We need one pin for two places in a tube clamp: the hinge of its arm, and the pivot of the swing bolt that closes it. Each clamp takes two, so 40,000 a year.

The drilled hole is 6.2 mm in diameter and runs through an aluminium casting up to 41.5 mm from face to face, with a gap in the middle. At the bolt, the gap is 11.4 mm and holds an eye 10.5 mm wide; at the hinge it is 22 mm and holds a knuckle 21.2 mm wide, hollow over its middle 6 mm. Either one pulls sideways on the pin with up to 4.2 kN and turns on it by hand, a few times per concert.

The pin must never work its way out, and fixing it must not crack the cast lugs. Sweat and damp reach both ends.

Bending at the hinge decides the material. Half of 4.2 kN over a lever of about 5 mm, from the middle of the knuckle's bearing to just inside the lug, is 10.5 N·m; a 6 mm pin has a section modulus of 21 mm³ and sees roughly 500 MPa. I therefore choose bolt steel, 23MnB4, cold headed, then hardened and tempered to the strength of an 8.8 bolt, which yields at 640 MPa; merely headed, it could yield below 500 MPa and bend. The tail alone is then annealed by induction, so that it rolls over without splitting, and the pin is nickel plated. In the 6.2 mm hole it has 0.2 mm of play, so it needs no grinding.

One end is a domed head, 8 mm across and 1.8 mm high. The other is a semi-tubular tail with a wall of 0.7 mm. It rolls outwards to about 9 mm across, which takes far less force than upsetting a solid 6 mm end and so spares the lug. The hollow reaches only about 2 mm into the casting, so the pin is solid where it bends.

The part in CadQuery (millimetres):

```python
"""Collar pin."""

from math import radians, sqrt, tan
import cadquery as cq

DRAFT = 1
COLLAR_H = 42
SWING_X = -18
HEAD_D, HEAD_H, HEAD_RIM = 8, 1.8, 0.3
COLLAR_PIN_D = 6
TAIL_WALL, TAIL_DEPTH, CLINCH_R = 0.7, 1, 1.1  # semi-tubular rivets, their hollow tails rolled over
SLOPE = tan(radians(DRAFT))
COLLAR_GRIP = COLLAR_H + 2 * (SWING_X + HEAD_D / 2) * SLOPE
d = COLLAR_PIN_D
grip = COLLAR_GRIP

hollow, floor = d / 2 - TAIL_WALL, TAIL_DEPTH - grip
dome = HEAD_H - HEAD_RIM
dome_r = ((HEAD_D / 2) ** 2 + dome**2) / (2 * dome)
dome_mid = (HEAD_D / 4, HEAD_H - dome_r + sqrt(dome_r**2 - (HEAD_D / 4) ** 2))

pin = (
    cq.Workplane("XZ")
    .moveTo(0, HEAD_H)
    .lineTo(0, floor + hollow / 2)
    .lineTo(hollow, floor)
    .lineTo(hollow, -grip)
    .threePointArc((hollow + CLINCH_R, -grip - CLINCH_R), (hollow + 2 * CLINCH_R, -grip))
    .lineTo(d / 2, -grip)
    .lineTo(d / 2, 0)
    .lineTo(HEAD_D / 2, 0)
    .lineTo(HEAD_D / 2, HEAD_RIM)
    .threePointArc(dome_mid, (0, HEAD_H))
    .close()
    .revolve(360, (0, 0, 0), (0, 1, 0))
)

result = pin
```
